Four of these raise a robot's base off its pedestal's top plate and give it a true seat, 6,000 a year in all. Take the outer bolt's axis as datum. A second M24 bolt stands 70 mm from it, toward the middle of that side. The base's sole is 74 mm wide, centred on the bolts, and runs from 103 mm on the second bolt's side to 33 mm on the other. On two of the four a guide sleeve, 35 mm outside, sits 6 mm deep round the outer bolt, but make all four alike.

The bolts reach 44 mm below the sole. The plate underneath is 20 mm thick, has 30 mm clearance holes and will be warped by welding. Its edges are 150 mm outboard and 185 mm beyond the datum; its 560 mm opening is centred 325 mm inboard and 235 mm back. The worst lift is 34 kN per pad.

The seat can only be made true after welding, so this is a solid S235 block, welded on with stock on top and then faced together with the other three in one set-up. S235 suits both the weld and the cutter.

Finished, it is 130 × 220 × 30 mm. The width leaves 28 mm on each side of the sole, and the inner corner stays almost 10 mm clear of the plate's opening.

Both M24 threads go right through. The sleeve's 35 mm counterbore takes 6 mm of one, so 24 mm of thread is left there, a full diameter; that sets the 30 mm thickness. Each bolt carries 17 kN, about 48 N/mm² on its 353 mm² stress area. The bolt ends run on into the plate's clearance holes.

The model, in CadQuery:

```python
"""Pad."""

import cadquery as cq

PAD = (130, 220, 30)
PAD_BOLTS = [(0, -70), (0, 0)]
PAD_BOLT_SIZE = 24
SLEEVE = (35, 25, 24)  # outside, bore, and 6 more than the length, which is 18

pad = (
    cq.Workplane("XY")
    .box(*PAD, centered=(True, True, False))
    .edges("|Z")
    .fillet(4)
    .faces(">Z")
    .workplane(origin=(0, 0, PAD[2]))
    .pushPoints(PAD_BOLTS[:1])
    .hole(PAD_BOLT_SIZE)
    .pushPoints(PAD_BOLTS[1:])
    .cboreHole(PAD_BOLT_SIZE, SLEEVE[0], 6)
)

result = pad
```
